The battery of an indoor robot is put in from below. This part carries it and closes the hatch.

- Datum: centre of the hatch, on the underside of the bottom plate, 34 mm above the floor.
- The hatch is 194 mm (x) by 220 mm (y). Slots at y = ±100 widen it to 210 mm, and they must be covered too.
- The bottom plate has six M4 threads at x = ±106, y = 0 and ±90.
- The battery measures 190 x 160 x 150 mm and weighs 8 kg. Two straps hold it down, with 4.5 mm holes at x = ±40, y = ±98 in feet 3 mm thick, for M4 x 8 screws from above.
- Neighbours leave x = ±140 and y = ±120 free. Nothing may hang lower than 25 mm above the floor.
- Wet floors, thresholds.

Yearly need: 400.

A flat plate does the whole job, since the battery needs only a floor and the straps hold it down. I laser cut it from mild steel, tumble it and powder coat it against floor water, with the threads masked.

The outline of 230 x 226 mm covers the hatch and the ends of its slots, by 3 mm or more all round. Six 4.5 mm holes match the bottom plate's threads.

The strap screws set the thickness. In 4 mm of steel an M4 thread has nearly six turns, so the straps need no nuts underneath, where there is little height. For the weight alone, less would do: 78 N spread over the 212 mm between the screw rows gives 78 x 212 / 8 = 2.1 N m, or about 3.5 MPa. The plate's underside stays 30 mm above the floor.

CAD program (build123d, mm):

```python
"""Battery tray. z = 0 is its underside, 4 mm below the brief's datum."""

from build123d import *

CUT = Mode.SUBTRACT


def corners(x, y):
    return [(-x, -y), (x, -y), (-x, y), (x, y)]


CLEAR = {3: 3.4, 4: 4.5, 6: 6.6, 8: 9.0}
BOTTOM_T = 4
HATCH_PLATE = (230, 226)
HATCH_SCREWS = [(x, y) for y in (-90, 0, 90) for x in (-106, 106)]
STRAP_X = 40
STRAP_SCREW_Y = 98


def holes(points, d):
    with Locations(*points):
        Circle(d / 2, mode=CUT)


def plate(sketch, thickness):
    with BuildPart() as part:
        extrude(sketch, amount=thickness)
    return part.part


HATCH_TAPS = {4: corners(STRAP_X, STRAP_SCREW_Y)}

with BuildSketch() as flat:
    RectangleRounded(*HATCH_PLATE, 8)
    holes(HATCH_SCREWS, CLEAR[4])
    holes(HATCH_TAPS[4], 4)

result = plate(flat.sketch, BOTTOM_T)
```
